After a helium-filled drive has passed its tests, this cover closes it for good. Datum: middle of the drive, plug end +y, z = 0 on the aluminium weld rim; sizes in mm.

- The rim follows the outline (−34.8, −73.4), (41.3, −73.4), (50.8, −63.9), (50.8, 59.5), (43.3, 71.3), (−43.3, 71.3), (−50.8, 59.5), (−50.8, −57.4). Its flat top lies between 0.71 and 1.45 inside that line.
- A laser bead, 0.9 wide, must join the cover's edge to the rim all round.
- Adhesive bonds it to an inner cover at z −0.15. That cover has a recess, 24 across and 0.5 deep, at (−19, 49.5).
- The drive may rise to z 0.7, and labels need 0.3 of this.
- Helium-tight for five years at 5 to 60 °C; 200,000 a year.

The cover has to weld to an aluminium rim, so it is aluminium too: 3003-H14, a weldable grade that a die can blank. Labels leave 0.4 mm of height, and the sheet takes 0.3 mm.

Its edge lies 0.9 mm inside the rim's outline. It therefore rests on 0.55 mm of the flat top, and the bead has bare rim outside the edge to melt into. The corners have a 1 mm radius, so the laser can follow the edge without stopping.

I keep the cover flat to its edge. A turned-down lip would need a close fit round eight corners and would put the seam on the side wall.

One round dish, 22 mm across and 0.15 mm deep, lies over the inner cover's recess and stays clear of its floor.

The part in CadQuery (millimetres):

```python
"""Outer cover."""

import cadquery as cq

WIDTH = 101.6
LENGTH = 146.8
SIDE, END = WIDTH / 2, LENGTH / 2
TOP = [(-34.8, -END), (41.3, -END), (SIDE, -63.9), (SIDE, 59.5), (43.3, 71.3), (-43.3, 71.3), (-SIDE, 59.5), (-SIDE, -57.4)]
OUTER_T = 0.3
FILL = (-19, 49.5)
DISH_D = 22
DISH_H = 0.15
OUTER_INSET = 0.9


def emboss(sheet, places, d, h, t):
    """Sinks round embosses into the sheet; each place lies on the sheet's upper face."""
    for x, y, z in places:
        boss = cq.Solid.makeCone(d / 2, d / 2 + h, h, pnt=cq.Vector(x, y, z - t - h))
        dish = cq.Solid.makeCone(d / 2, d / 2 + h, h, pnt=cq.Vector(x, y, z - h))
        sheet = sheet.union(cq.Workplane(obj=boss)).cut(cq.Workplane(obj=dish))
    return sheet


cover = (
    cq.Workplane("XY")
    .polyline(TOP)
    .close()
    .offset2D(-OUTER_INSET)
    .extrude(OUTER_T)
    .edges("|Z")
    .fillet(1)
)
cover = emboss(cover, [(*FILL, OUTER_T)], DISH_D, DISH_H, OUTER_T)

result = cover
```
